- Closes the middle of a toy car's wheel, and keeps the axle's clip out of reach of children.
- Datum: wheel axis; z outward from the rim's inboard edge.
- It sits in a round recess of the rim, 44.5 mm across at its floor at z 7.4 and 44.7 mm at its lip at z 9.7.
- Three posts at 120°, 13 mm from the axis, end at z 8.6. They take 1.7 x 5 mm screws with washer heads 4.6 mm across and 1.4 mm high in all.
- Ribs in the recess rise to z 8.5, and to 9.4 at the hub. The axle's end, 2.8 mm across, reaches z 10.9.
- Nothing may stand out past the rim's outer edge at z 13, so that the rim takes the scrapes.
- Only handling loads. It is the most visible piece of the wheel.
- 200,000 a year.

A shallow dome does the job. Its crown is at z 12, which leaves 0.2 mm over the axle's end inside a 0.9 mm wall, and keeps it 0.8 mm behind the rim's outer edge, gate mark included. The dome's edge comes down to z 9.7, level with the recess's lip. The gap all round is 0.25 mm at the foot and 0.45 mm at the lip, where it shows.

The cap rests on the three posts alone. Its foot ends 0.05 mm above the recess's floor, so the screws pull it down without rocking. Each screw sits in a well 5 mm wide at the bottom that opens at 15°, so the 4.6 mm head goes in easily. Three dimples, 1 mm deep, lie between the wells on the same circle; they are there for looks. The wall follows them inside at the same 0.9 mm, which avoids sink marks.

ABS gives a good visible face. The gate is a pin in the middle of the dome, so the melt runs evenly to the edge.

The model, in FreeCAD:

```python
"""Hub cap."""

import math
import FreeCAD as App
import Part
from FreeCAD import Vector

THIN = 0.95  # height of the cap's foot above RIM_FLOOR, the underside of the rim's web
CLEAR_D = 1.9
RIM_FLOOR = 6.5
CAP_R, CAP_EDGE, CAP_CROWN, CAP_SEAT, CAP_T = 22, 9.7, 12, 8.6, 0.9
STUDS, STUD_R, STUD_TURN, STUD_D, DIMPLE_R, DIMPLE_DEPTH = 3, 13, 38, 6, 5.5, 1


def polar_places(radius, count, start):
    """Points spread evenly on a circle about the z axis, at z = 0."""
    angles = [math.radians(start + i * 360 / count) for i in range(count)]
    return [Vector(radius * math.cos(a), radius * math.sin(a), 0) for a in angles]


STUD_PLACES = polar_places(STUD_R, STUDS, STUD_TURN)
DIMPLE_PLACES = polar_places(STUD_R, STUDS, STUD_TURN + 180 / STUDS)


def slope(angle):
    return math.tan(math.radians(angle))


def peg(d, height, draft, base):
    """A round boss or hole from base upward that narrows as it goes (widens, with a negative draft)."""
    return Part.makeCone(d / 2, d / 2 - height * slope(draft), height, base)


def cap_body(wall=0):
    """The dome of the hub cap; with a wall, the room under it."""
    r, foot = CAP_R - wall, RIM_FLOOR + THIN
    crown = Vector(0, 0, CAP_CROWN - wall)
    edge = Vector(r - 0.1, 0, CAP_EDGE - 0.9 * wall)
    curve = Part.BezierCurve()
    curve.setPoles([crown, Vector(r / 2, 0, CAP_CROWN - wall), edge])
    sides = Part.makePolygon([edge, Vector(r, 0, foot), Vector(0, 0, foot), crown])
    profile = Part.Face(Part.Wire([curve.toShape()] + sides.Edges))
    return profile.revolve(Vector(0, 0, 0), Vector(0, 0, 1), 360)


skin = CAP_CROWN - (CAP_CROWN - CAP_EDGE) * (STUD_R / CAP_R) ** 2
dimples = [place + Vector(0, 0, skin + DIMPLE_R - DIMPLE_DEPTH) for place in DIMPLE_PLACES]

room = cap_body(CAP_T)
for centre in dimples:
    room = room.cut(Part.makeSphere(DIMPLE_R + CAP_T, centre, Vector(1, 0, 0)))
for place in STUD_PLACES:
    room = room.cut(peg(STUD_D + 0.8, CAP_CROWN - CAP_SEAT, -15, place + Vector(0, 0, CAP_SEAT)))

cap = cap_body().cut(room)
for centre in dimples:
    cap = cap.cut(Part.makeSphere(DIMPLE_R, centre, Vector(1, 0, 0)))
for place in STUD_PLACES:
    cap = cap.cut(peg(STUD_D - 1, CAP_CROWN - CAP_SEAT, -15, place + Vector(0, 0, CAP_SEAT + CAP_T)))
    cap = cap.cut(Part.makeCylinder(CLEAR_D / 2, CAP_CROWN, place))
cap = cap.fuse(peg(1.6, 0.3, 30, Vector(0, 0, CAP_CROWN - 0.1)))  # gate pip

result = cap.removeSplitter()
Part.show(result)
```
